The sheet-steel connector box at the back of a robot's base needs a flange to hold it on and seal it.

The box is open toward the base. It measures 236 wide × 222 high outside, in 2 mm sheet, and is welded to this part all round. From the box's centre, the base has four M6 threads at 131 mm to each side and 70 mm up and down. Its face also has a recess, 246 × 216 and 2 mm deep, for a 3 mm foam gasket that is glued to the flange. The gasket must be squeezed evenly, to IP54. Cables and boards pass through the middle and want as much room as they can get.

Load is only the box, its plugs and the gasket's push. 300 a year, painted with the box.

The screws lie outside the box's sides, so the flange spreads sideways only: 282 wide, but 222 high like the box.

I cut it by laser from 5 mm S235. The sheet of the box is too limp to press foam evenly between screws 140 and 262 mm apart, and the thicker plate also stays flatter when the thin box is welded to it.

The window is 224 × 194 with 8 mm corners. Against the recess of 246 × 216 this leaves a gasket band 11 mm wide on all four sides. Outside the recess the flange bears on iron, 18 mm at the sides and 3 mm above and below. So the screws pull metal on metal, and the 2 mm recess alone sets the foam's squeeze at a third. The four holes are 6.6 mm, which gives the welded box some play to find its place.

The part in build123d (millimetres):

```python
"""Connector box flange."""

import math
from build123d import *

CLEARANCE = {3: 3.4, 4: 4.5, 5: 5.5, 6: 6.6, 8: 9, 10: 11, 12: 13.5, 16: 17.5, 20: 22}


def grid(xs, ys):
    return [(x, y) for x in xs for y in ys]


def both(value):
    return -value, value


BOX_HALF_H = 111
BOX_SCREWS, BOX_FLANGE_HALF, BOX_FLANGE_T, BOX_WINDOW = grid(both(131), both(70)), 141, 5, (112, 97)
CUT = Mode.SUBTRACT


def outline(points):
    """A sketch through corners (x, y) or (x, y, radius)."""
    sketch = Face(Wire.make_polygon([p[:2] for p in points]))
    for radius in sorted({p[2] for p in points if len(p) > 2}):
        corners = sketch.vertices()
        sketch = sketch.fillet_2d(radius, [min(corners, key=lambda v: math.dist((v.X, v.Y), p[:2])) for p in points if p[2:] == (radius,)])
    return sketch


def oblong(x0, x1, y0, y1, radius=0):
    return outline([(x, y, radius) if radius else (x, y) for x, y in ((x0, y0), (x1, y0), (x1, y1), (x0, y1))])


def rounds(d, points=((0, 0),)):
    with BuildSketch() as sketch:
        with Locations(*points):
            Circle(d / 2)
    return sketch.sketch


def pad(sketch, z0, z1, face=Plane.XY, mode=Mode.ADD, taper=0, edge=(0, 0)):
    """Extrudes a sketch from z0 to z1 above a face. edge: the radii of the edges at z0 and at z1."""
    if not any(edge) and not taper:
        extrude(face.offset(z0) * sketch, z1 - z0, dir=face.z_dir, mode=mode)
        return
    with BuildPart() as block:
        extrude(Plane.XY.offset(z0) * sketch, z1 - z0, dir=(0, 0, 1), taper=taper)
        for z, radius in zip((z0, z1), edge):
            if radius:
                fillet(block.edges().filter_by_position(Axis.Z, z - 0.01, z + 0.01), radius)
    add(block.part.moved(face.location), mode=mode)


def box_window():
    return oblong(*both(BOX_WINDOW[0]), *both(BOX_WINDOW[1]), 8)


with BuildPart() as flange:
    pad(oblong(*both(BOX_FLANGE_HALF), *both(BOX_HALF_H), 5), 0, BOX_FLANGE_T)
    pad(box_window(), 0, BOX_FLANGE_T, mode=CUT)
    pad(rounds(CLEARANCE[6], BOX_SCREWS), 0, BOX_FLANGE_T, mode=CUT)

result = flange.part
```
